This upright carries the focusing unit of a bench microscope. Heights are from the base's top face. A foot flange takes it in a 19 mm pocket whose floor is at 3 mm, with a 12.2 mm hole; the flange's top is at 10.5 mm. Under the hole lie 6 mm of base, a 2.5 mm washer and an M12 nut 10.8 mm high, with 30 mm of room below the top face. A 12 mm collar and a 70.5 mm block, both bored 19 mm, slide on the upright; the block needs 90 mm of travel. Brass-tipped bolts clamp them by hand. A cap with an 11 mm long M8 stud closes the top. The block carries 20 N, 128 mm ahead of the axis, where sag should stay under 0.05 mm. 3,000 a year.

The heights add up: 10.5 + 12 + 70.5 + 90 = 183 mm, so the top is at 183.5 mm. The diameter is 18.96 mm, a sliding fit in 19 mm bores.

Steel is chosen for stiffness. With the block at the top, about 110 mm of bar bends under 20 N x 128 mm. The sag at the load is 2560 x 110 x 128 / (210,000 x 6340) = 0.027 mm; aluminium would give about 0.08 mm. Free-cutting steel turns quickly, and chrome gives the sliding surface.

A shoulder seats on the flange's floor. Below it an M12 stud 26 mm long passes flange, base, washer and nut, 22.3 mm in all. The top 8 mm taper to 16 mm, which leads the collar and block on. The M8 thread in the top is 14 mm deep, so the cap seats before its stud bottoms.

The part in FreeCAD (millimetres):

```python
"""Pillar."""

import FreeCAD as App
import Part
from FreeCAD import Vector

DOWN = Vector(0, 0, -1)
COARSE = {2: 0.4, 2.5: 0.45, 3: 0.5, 4: 0.7, 5: 0.8, 6: 1, 8: 1.25, 12: 1.75}
PLAY = 0.04

PILLAR_D = 19
PILLAR_H = 183.5
PILLAR_TIP = (16, 8)
PILLAR_STUD = 26
FLANGE_FLOOR = 3
CAP_STUD = 11


def spin(*points):
    """Revolves a half section of (diameter, z) points about z."""
    corners = [Vector(d / 2, 0, z) for d, z in points]
    section = Part.Face(Part.makePolygon(corners + corners[:1]))
    return section.revolve(Vector(0, 0, 0), Vector(0, 0, 1), 360)


def tapped(at, along, size, length, pitch=None):
    pitch = pitch or COARSE[size]
    return dict(at=at, along=along, d=round(size - pitch, 2), depth=length + 2 * pitch, tap=size, tap_depth=length)


def drill(shape, holes):
    """Holes end in the drill's point; threads are plain at their major diameter."""
    for hole in holes:
        at, along, d, depth = hole["at"], hole["along"], hole["d"], hole["depth"]
        shape = shape.cut(Part.makeCylinder(d / 2, depth, at, along))
        shape = shape.cut(Part.makeCylinder(hole["tap"] / 2, hole["tap_depth"], at, along))
        shape = shape.cut(Part.makeCone(d / 2, 0, 0.3 * d, at + along * depth, along))
    return shape.removeSplitter()


PILLAR_HOLES = [tapped(Vector(0, 0, PILLAR_H), DOWN, 8, CAP_STUD + 3)]

d, foot, end = PILLAR_D - PLAY, FLANGE_FLOOR, FLANGE_FLOOR - PILLAR_STUD
pillar = spin((0, PILLAR_H), (PILLAR_TIP[0], PILLAR_H), (d, PILLAR_H - PILLAR_TIP[1]), (d, foot + 0.5), (d - 1, foot), (12, foot), (12, end + 1.2), (9.6, end), (0, end))
pillar = drill(pillar, PILLAR_HOLES)

result = pillar
Part.show(result)
```
